- Holds one eyepiece of a surgical microscope and lets the user screw it in and out to suit the eye: 3 mm each way from the middle.
- Datum: the outer face of a flat aluminium lid, 3 mm thick, with a 30.2 mm hole. The socket is fixed there. Glass lies directly behind the lid.
- Eyepiece, of 6061-T6: thread M24 × 1.5, from 0.5 to 9.5 mm in middle position. Above it is a shoulder 33 mm across, at 12 mm.
- An O-ring of 1.5 mm cord sits on the eyepiece in a groove with a 30.6 mm root, at 13.2 to 15.2 mm. It should seal and give friction over the whole travel.
- The eyepiece's collar, 41 mm across, comes down to 19 mm when screwed fully in.
- A second eyepiece stands beside it, as near as 53 mm between centres.
- Wiped daily. 1,200 a year.

Turning suits this part: every surface shares the eyepiece's axis, and at 1,200 a year it comes straight off bar in 6061-T6. The eyepiece is of the same alloy, and bare aluminium threads gall when they are turned often. The socket is therefore anodised, 0.01 mm thick, and its thread is gauged afterwards. The eyepiece's designer is asked for the same on that piece. The thread is greased when the two are put together, with a grease that doesn't creep, since the glass is near.

A spigot 30 mm across centres it in the lid and is 2.8 mm long, so it stops 0.2 mm short of the glass. A 41 mm flange gives the adhesive a broad ring, and still leaves 12 mm between neighbours at the closest eye spacing.

The thread runs from the spigot's end up to 9 mm. With the eyepiece 3 mm out, 5.5 mm remain engaged, which is more than three turns. At 9 mm the bore steps out to 33.1 mm; the eyepiece's shoulder lands on that step after 3 mm inward, which is the inner stop. Outward there is none, so the eyepiece can be unscrewed for cleaning. The eyepiece's collar comes down to 19 mm at the same moment, and with a rim of that height either might stop it. The rim therefore ends at 18.7 mm, so that the shoulder alone does: the 0.3 mm left under the collar is more than ±0.1 mm on each piece's length can use up.

The 33.1 mm bore leaves 1.25 mm for the 1.5 mm cord, a squeeze of 17%. It reaches up to 18.7 mm, so the O-ring stays inside at both ends of travel: 3 mm out, the groove ends at 18.2 mm, where the rim's chamfer begins.

The model, in OpenSCAD:

```openscad
// Eyepiece socket.
// Its rim stays 0.3 below the eyepiece's collar, so that the shoulder alone stops,
// on the step at 9. Anodised; the thread is gauged afterwards.

$fn = 96;

DIOPTRE_THREAD = 24;
chamfer = 0.5;

module eyepiece_socket() {
    rotate_extrude()
        polygon([
            [DIOPTRE_THREAD / 2, -2.8],
            [30 / 2 - chamfer, -2.8],
            [30 / 2, -2.8 + chamfer],
            [30 / 2, 0],
            [41 / 2 - chamfer, 0],
            [41 / 2, chamfer],
            [41 / 2, 3 - chamfer],
            [41 / 2 - chamfer, 3],
            [38 / 2, 3],
            [38 / 2, 18.7 - chamfer],
            [38 / 2 - chamfer, 18.7],
            [33.1 / 2 + chamfer, 18.7],
            [33.1 / 2, 18.7 - chamfer],
            [33.1 / 2, 9],
            [DIOPTRE_THREAD / 2, 9]
        ]);
}

eyepiece_socket();
```
